A toy's spinning hoop must run freely forward and stop at fixed angles when reversed. The pawl does this. Datum: hoop axle; "behind" and "below" are square to it, stations run along it.

- Two pins, 2.2 mm thick, circle the axle at radius 5.2, stations 0.1 to 2.85. Forward they come up from below, behind the axle, 20 times a second. In reverse one comes down and must stop 0.23 below the axle's height.
- Pivot: 1 mm steel pin, 11.6 behind and 2.13 below, between lugs at stations 0.2 and 3.6.
- A fixed rest, top 2.93 below, from 5.9 to 7.7 behind, stations 0.35 to 2.05.
- Return spring, 2.8 outside and 2.4 inside, pushes up with 0.17 N at 15.3 behind, station 1.9.
- Stopping load up to 11 N.
- 100,000 a year.

Twenty blows a second call for something tough and light, so it is nylon, moulded flat.

The pin stops with its underside 1.33 below the axle, and the rest is at 2.93: the nose fills that gap with 1.6 mm. It ends 4.9 behind the axle, just past the pin's centre. A 1 mm bevel under the tip lets rising pins lift it and pass.

The bevel ends where the rest begins, so the full section carries the load. The overhang is 0.7 mm: 11 × 0.7 / (1.8 × 1.6² / 6) = 10 MPa. The rest takes about 12 N, and the pivot, which holds the other end down, only about an eighth of the 11 N.

The tail has a peg that enters the spring. It is set 0.6 mm sideways from the nose, so that it is centred on the spring at station 1.9. A boss lengthens the hub to 3 mm between the lugs, which steadies it and leaves 0.4 mm of play. The bore is 1.1 on the 1 mm pin.

The model, in build123d:

```python
"""Pawl. The origin is on the pivot's axis at station 0, not on the hoop axle: x runs to the rear, y up, and z is the station."""

import functools
import math
from build123d import *

DRAFT = 0.6
PIN_D = 1
PAWL_NOSE = 6.7
PAWL_TAIL = 3.7
PAWL_T = 1.6
PAWL_HUB_D = 3.6
PAWL_X = (0.4, 2.2)
PAWL_BEVEL, PAWL_TAIL_X = 1, (1, 2.8)       # the pins lift the nose by its bevel; the tail lies midway between the lugs, where its spring can bow
PAWL_LUGS = ((-0.9, 0.2), (3.6, 4.7))
SPRING_D = 2.8


def slope(height, degrees=DRAFT):
    return height * math.tan(math.radians(degrees))


STAND = (Align.CENTER, Align.CENTER, Align.MIN)
CUT = Mode.SUBTRACT


def post(d, z0, z1, at=(0, 0), draft=DRAFT):
    """A round boss or core pin, d across at its free end z1 and growing by the draft toward z0."""
    radii = (d / 2 + slope(abs(z1 - z0), draft), d / 2)
    with BuildPart() as made, Locations((*at, min(z0, z1))):
        if draft:
            Cone(*(radii if z1 > z0 else radii[::-1]), abs(z1 - z0), align=STAND)
        else:
            Cylinder(d / 2, abs(z1 - z0), align=STAND)
    return made.part


def rod(d, z0, z1, at=(0, 0)):
    return post(d, z0, z1, at, 0)


def bore(d, z0, z1):
    """A through hole with a lead-in at each end."""
    return [rod(d, z0, z1), post(d, z0, z0 + 0.3, draft=30), post(d, z1, z1 - 0.3, draft=30)]


@functools.cache
def make_pawl():
    with BuildPart() as pawl:
        with BuildSketch(Plane.XY.offset(PAWL_X[0])) as nose:
            Rectangle(PAWL_NOSE, PAWL_T, align=(Align.MAX, Align.CENTER))
            chamfer(nose.vertices().group_by(Axis.X)[0].sort_by(Axis.Y)[0], PAWL_BEVEL)
            fillet(nose.vertices(), 0.2)
            Circle(PAWL_HUB_D / 2)
        extrude(amount=PAWL_X[1] - PAWL_X[0])
        with BuildSketch(Plane.XY.offset(PAWL_TAIL_X[0])):
            RectangleRounded(PAWL_TAIL + SPRING_D / 2, PAWL_T, 0.2, align=(Align.MIN, Align.CENTER))
            with Locations((PAWL_TAIL, -PAWL_T / 2)):       # the spring's peg
                RectangleRounded(1.1, 2, 0.4)
        extrude(amount=PAWL_TAIL_X[1] - PAWL_TAIL_X[0])
        add(post(PAWL_HUB_D - 0.6, PAWL_X[1], PAWL_LUGS[1][0] - 0.2))
        add(bore(PIN_D + 0.1, PAWL_X[0], PAWL_LUGS[1][0] - 0.2), mode=CUT)
    return pawl.part


result = make_pawl()
```
